This is the work surface of a laboratory autosampler, 150 a year. Sizes are in mm from the front left corner at bench level: x right, y back, z up.

- Top at z 66, over a plinth whose top is at 31.5. The plinth begins at x 8, and its flat top at x 11. A wall stands at y 322, a tower at x 426.
- Carries about 50 N of vessels, and acid drips.
- Takes 6 mm locating pins that seat in 6.5 holes. In lanes at x 202, 286 and 370: at ±11 from the lane, y 19; on it, y 81; at ±31, y 188.5; on it, y 295.
- Takes a rinse cup with M4 screws at x 270 and 315, y 104. Its 8 mm fittings pass at x 286 and 299.
- Four M4 posts end at z 64.5, at x 181 and 391, y 104 and 276.
- Two studs stand on the plinth at x 27, y 130 and 270: shoulder 7, head 11, 2 mm beneath the head.
- Tubes cross the right edge at y 51, z 50. The deck must come off without undoing them. Under its back edge, tubes come through the wall at x 270 and 340, in grommets that reach up to z 51.5.

A flat top with its fittings underneath asks for a folded tray. It is 1.5 mm steel, laser cut, bent and powder coated against the acid.

All four edges turn down, the back one only 14 mm, to z 52, so that it stays above the grommets in the wall. The back edge ends at y 321.5, 0.5 mm short of the wall. At y 322 it would be right on the wall, with no room for two coats of paint and the scatter of the bends.

The left and right flanks end in inward lips that stand on the plinth; the four posts support the sheet between them and take the screws. On the right the weight goes straight down. The left flank stands 8 mm outside the plinth, so its lip works as a bracket: even half of the 50 N, about 10 mm from the plinth's flat top, is 250 N mm on a lip 230 long and 1.5 thick, or 3 MPa.

The left lip has two open slots, 8 mm wide, that slide round the stud shoulders. The 1.5 mm sheet has 0.5 mm of room under the heads for paint. Moving the deck 7 mm left brings the lip's edge to x 21, clear of the 11 mm heads, and it can rise.

The right flank has a 12 mm notch round the tubes, open at the bottom, so the deck lifts off over them. The rinse fittings get 10 mm holes. The cup's screws go into clinch nuts in 5.4 mm holes, because 1.5 mm of sheet is too thin for an M4 thread.

The model, in CadQuery:

```python
"""Deck."""

import math

import cadquery as cq

RIGHT, LEFT = cq.Vector(1, 0, 0), cq.Vector(-1, 0, 0)
BACK, FRONT = cq.Vector(0, 1, 0), cq.Vector(0, -1, 0)
UP, DOWN = cq.Vector(0, 0, 1), cq.Vector(0, 0, -1)
CLEAR = {2.5: 2.9, 3: 3.4, 4: 4.5, 5: 5.5}
CLINCH = {2.5: (4.2, 6.3, 1.5), 3: (4.2, 6.3, 1.5), 4: (5.4, 7.9, 2), 6: (8.7, 11, 4)}  # hole, body, height
SHOULDER_D = 7
SHEET = 1.5
BEND = 2 * SHEET  # outside radius
FOOT_H = 30
FLOOR = FOOT_H + SHEET
SAMPLER_W, DECK_TOP, WALL_Y = 422, 66, 322
LIP, SEAM, CORNER_GAP = 28, 0.3, 0.2
DECK_LIP = 14
DECK_GAP = 0.5  # from the back edge to the wall, for two coats of paint and the scatter of the bends
DECK_FOOT = 18
DECK_SLIDE = 7
LIQUID_Y, LIQUID_Z, LIQUID_HOLE = 51, 50, 12  # where the tubes cross the right flank, and the width of their notch
LANES = (202, 286, 370)
RACK_Y = 50
HOLDER_Y = 215
CUP_COLUMNS = (-21, 21)
CUP_ROWS = [-79 + 35 * k for k in range(5)]
RACK_PINS, HOLDER_PINS = ((-11, -31), (11, -31), (0, 31)), ((-31, -26.5), (31, -26.5), (0, 80))  # each seats one way round only
PIN_SEAT = 6.5  # the sheet's hole for a 6 mm self-clinching pilot pin, whose ring is wider than its shank
RINSE_AT = (286, 104)
RINSE_WELL = 13
RINSE_SCREW_X = (-16, 29)

DECK_SCREWS = [(x, y) for x in (LANES[0] + CUP_COLUMNS[0], LANES[2] + CUP_COLUMNS[1]) for y in (RINSE_AT[1], HOLDER_Y + CUP_ROWS[-1])]  # behind the racks and in the holders' drain holes
DECK_STUDS = [(LIP - 1, y) for y in (130, 270)]  # the deck's left lip slides under their heads
LOCATING_PINS = [(lane + x, middle + y) for lane in LANES for middle, pins in ((RACK_Y, RACK_PINS), (HOLDER_Y, HOLDER_PINS)) for x, y in pins]
RINSE_SCREWS = [(RINSE_AT[0] + x, RINSE_AT[1]) for x in RINSE_SCREW_X]
RINSE_PORTS = [(RINSE_AT[0] + x, RINSE_AT[1]) for x in (0, RINSE_WELL)]


def block(x, y, z):
    """A box between limits."""
    x, y, z = (sorted(v) for v in (x, y, z))
    return cq.Workplane("XY").box(x[1] - x[0], y[1] - y[0], z[1] - z[0], centered=False).translate((x[0], y[0], z[0]))


def bore(points, d):
    """Round tools through the deck's top sheet."""
    return cq.Workplane("XY", origin=(0, 0, DECK_TOP)).pushPoints(points).circle(d / 2).extrude(-SHEET)


def flange(start, end, parent, leg, length, t=SHEET):
    """A square bend of inside radius t and its leg; start and end lie on the outside corner, and the parent sheet ends 2 t from it."""
    start, end = cq.Vector(start), cq.Vector(end)
    normal = parent.cross(leg)
    inner, outer = 2 * t - t * math.sqrt(0.5), 2 * t - 2 * t * math.sqrt(0.5)
    return (
        cq.Workplane(cq.Plane(start, parent, normal))
        .moveTo(0, length)
        .lineTo(t, length)
        .lineTo(t, 2 * t)
        .threePointArc((inner, inner), (2 * t, t))
        .lineTo(2 * t, 0)
        .threePointArc((outer, outer), (0, 2 * t))
        .close()
        .extrude((end - start).dot(normal))
    )


drop = DECK_TOP - FLOOR
depth = WALL_Y - DECK_GAP
ear_top = DECK_TOP - BEND - 1

deck = block((BEND, SAMPLER_W - BEND), (BEND, depth - BEND), (DECK_TOP - SHEET, DECK_TOP))

# left and right flanks
for x, inward, lip in ((0, RIGHT, LIP), (SAMPLER_W, LEFT, DECK_FOOT)):
    deck = (
        deck.union(flange((x, BEND, DECK_TOP), (x, depth - BEND, DECK_TOP), inward, DOWN, drop - BEND))
        .union(block((x, x + inward.x * SHEET), (SHEET + CORNER_GAP, depth - SHEET - CORNER_GAP), (FLOOR + BEND, ear_top)))
        .union(flange((x, 70, FLOOR), (x, 300, FLOOR), UP, inward, lip))  # lips that stand on the plinth
    )

# front and back, over the ends of the flanks
for y, inward, length in ((0, BACK, drop - SEAM), (depth, FRONT, DECK_LIP)):
    deck = (
        deck.union(flange((BEND, y, DECK_TOP), (SAMPLER_W - BEND, y, DECK_TOP), inward, DOWN, length))
        .union(block((0, SAMPLER_W), (y, y + inward.y * SHEET), (DECK_TOP - length, ear_top)))
    )

stud_slots = (
    cq.Workplane("XY", origin=(DECK_SLIDE / 2, 0, FLOOR))
    .pushPoints(DECK_STUDS)
    .slot2D(SHOULDER_D + 1 + DECK_SLIDE, SHOULDER_D + 1)
    .extrude(SHEET)
)
notch = block(
    (SAMPLER_W - 5, SAMPLER_W + 5),
    (LIQUID_Y - LIQUID_HOLE / 2, LIQUID_Y + LIQUID_HOLE / 2),
    (0, LIQUID_Z + LIQUID_HOLE / 2),
).edges("|X").fillet(5)

deck = (
    deck.cut(stud_slots)
    .cut(bore(RINSE_SCREWS, CLINCH[4][0]))
    .cut(bore(LOCATING_PINS, PIN_SEAT))
    .cut(bore(DECK_SCREWS, CLEAR[4]))
    .cut(notch)  # an open notch: the deck lifts off over the tubes
    .cut(bore(RINSE_PORTS, 10))
)

result = deck
```
